Low down in a folding chair, a cross bar keeps a pair of legs parallel. The chair has two leg frames, and the same bar must serve both.

- Leg inner faces: 375 mm apart.
- Mortises: in line, round-ended, 25 mm along the leg, 8 mm wide, 15 mm deep.
- Duty: resists racking when the sitter shifts sideways, and takes knocks from heels. It carries no direct share of the sitter's weight.
- Heated indoor rooms; floors are mopped around it.
- 24,000 a year, two per chair.

Racking is resisted by the joint, so its height matters more than the bar's thickness. The bar is 35 mm high: the 25 mm tenon plus a 5 mm shoulder above and below, which bears on the leg and hides the mortise. At 15 mm thick it has 3.5 mm of shoulder on each side.

Maple gives firm tenon edges and stands up to heels. The bar is a moulded strip with 2 mm rounded edges, sawn and tenoned at both ends. Tenons are 14 mm long in 15 mm mortises, so the shoulders close first, and 0.1 mm undersize for glue.

It is symmetrical end to end and face to face, so it can't be fitted the wrong way round in either frame.

The part in CadQuery (millimetres):

```python
"""Stretcher."""

import cadquery as cq

WIDTH, THICK = 415, 20  # over the uprights; thickness of uprights, legs and seat rails
EDGE_R = 2
TENON_T, TENON_L, TENON_SHOULDER = 8, 14, 5
GLUE_GAP = 0.1
RAIL_T = 15
RAIL_H = 35
SPAN = WIDTH - 2 * THICK


def tenon(width):
    """The section of a round-edged tenon for a mortise this long."""
    return cq.Workplane("XY").slot2D(width - GLUE_GAP, TENON_T - GLUE_GAP)


stretcher = (
    cq.Workplane("XY")
    .box(RAIL_H, RAIL_T, SPAN)
    .edges("|Z")
    .fillet(EDGE_R)
    .union(tenon(RAIL_H - 2 * TENON_SHOULDER).extrude(SPAN / 2 + TENON_L, both=True))
)

result = stretcher
```
